This part stays on a robot's tool face so that a 0.9 kg gripper, holding 0.7 kg of work 137.5 mm below the face, can be taken off from the side with hand tools. Upward it meets an ISO 9409-1-50-4-M6 face: a 31.5 mm recess 6.5 mm deep, four M6 threads on a 50 mm circle and a 6 mm pin hole on that circle, midway between two threads. The gripper slips over it with a 63 mm socket that runs from 6 mm above the face to 14 mm below it and has four radial M4 screws 7 mm below the face, at 18°, 108°, 198° and 288° where the pin lies at 270°, and a 6.2 mm hole that the same pin must enter; the gripper's motor stands on the axis, 22 mm across and up to 4.5 mm above the face, with a cable ear that reaches 15 mm out between 7 and 13 mm below it. We need 5,000 a year.

The tool face only takes screws from below, and a mounted gripper would cover them. A ring that is bolted on first solves this: the gripper then slides over it and is held from the side.

It is turned from 6061 bar, 62.9 mm across and 14 mm high, to fill the socket below the face. A 31.4 mm pilot, 3 mm high, centres it in the recess. The bore is 32 mm to pass the motor's ear and narrows to 26 mm through the pilot, where only the motor's round end remains.

The four M6 heads sink into 10.5 mm counterbores 6.5 mm deep, so the gripper's floor can lie flat against the ring; 7.5 mm of metal stays under them. The radial M4 threads run 11 mm deep and pass between the M6 holes and the pin, with 2.7 mm of metal at the tightest place. A 6 mm dowel, pressed through the ring, clocks both sides.

The part in FreeCAD (millimetres):

```python
"""Gripper coupling."""

import math
import FreeCAD as App
import Part
from FreeCAD import Vector

DOWEL_GRIP = 0.02
PITCH = {2: 0.4, 2.5: 0.45, 3: 0.5, 4: 0.7, 6: 1, 8: 1.25}
CLEARANCE = {2: 2.4, 2.5: 2.9, 3: 3.4, 4: 4.5, 6: 6.6, 8: 8.5}
TOOL_SPIGOT = 63
TOOL_RECESS = 31.5
TOOL_CIRCLE = 50
TOOL_SCREW = 6
TOOL_PIN = 6
COUPLING_T, COUPLING_WEB, COUPLING_BORE, COUPLING_ANGLES = 14, 7.5, 10.5, (18, 108, 198, 288)  # stays on the arm, inside the gripper's socket
COUPLING_PILOT, COUPLING_NECK = 3, 26  # centres it in the ISO 9409-1 recess; the bore through that pilot
ADAPTER_BORE = 32


def sin(angle):
    return math.sin(math.radians(angle))


def cos(angle):
    return math.cos(math.radians(angle))


def polar(r, angle, z=0):
    return Vector(r * cos(angle), r * sin(angle), z)


def bolt_circle(d, count, z=0):
    """Evenly spaced points, symmetric about the x axis and off it."""
    return [polar(d / 2, (k + 0.5) * 360 / count, z) for k in range(count)]


def contour(profile):
    """A turned profile as (diameter, z). Its corners are (d, z) or (d, z, chamfer)."""
    points = []
    for k, (d, z, *more) in enumerate(profile):
        if more:
            for other in (profile[k - 1], profile[(k + 1) % len(profile)]):
                step = more[0] / math.hypot((other[0] - d) / 2, other[1] - z)
                points.append((d + (other[0] - d) * step, z + (other[1] - z) * step))
        else:
            points.append((d, z))
    return points


def half_section(profile):
    """The face that is revolved to give a turned piece."""
    points = [Vector(d / 2, 0, z) for d, z in contour(profile)]
    return Part.Face(Part.makePolygon(points + points[:1]))


def tapped_holes(threads):
    """Threads at their major diameter, each with the tap drill's run-on below it."""
    holes = []
    for mouth, way, d, depth in threads:
        holes.append(Part.makeCylinder(d / 2, depth, mouth, way))
        holes.append(Part.makeCylinder((d - PITCH[d]) / 2, depth + 2 * PITCH[d], mouth, way))
    return holes


def coupling_profile():
    d, pilot = TOOL_SPIGOT - 0.1, TOOL_RECESS - 0.1
    return [(ADAPTER_BORE, -COUPLING_T, 0.5), (d, -COUPLING_T, 0.5), (d, 0, 0.5), (pilot, 0), (pilot, COUPLING_PILOT, 0.5),
            (COUPLING_NECK, COUPLING_PILOT, 0.5), (COUPLING_NECK, -COUPLING_PILOT), (ADAPTER_BORE, -COUPLING_PILOT)]


def coupling_threads():
    return [(polar(TOOL_SPIGOT / 2, a, -COUPLING_T / 2), polar(-1, a), 4, 11) for a in COUPLING_ANGLES]


coupling = half_section(coupling_profile()).revolve(Vector(0, 0, 0), Vector(0, 0, 1), 360)
for p in bolt_circle(TOOL_CIRCLE, 4, -COUPLING_T):
    coupling = coupling.cut(Part.makeCylinder(COUPLING_BORE / 2, COUPLING_T - COUPLING_WEB, p))
    coupling = coupling.cut(Part.makeCylinder(CLEARANCE[TOOL_SCREW] / 2, COUPLING_T + 1, p))
coupling = coupling.cut(Part.makeCylinder((TOOL_PIN - DOWEL_GRIP) / 2, COUPLING_T + 2, Vector(0, -TOOL_CIRCLE / 2, -COUPLING_T - 1)))
for hole in tapped_holes(coupling_threads()):
    coupling = coupling.cut(hole)

result = coupling.removeSplitter()
Part.show(result)
```
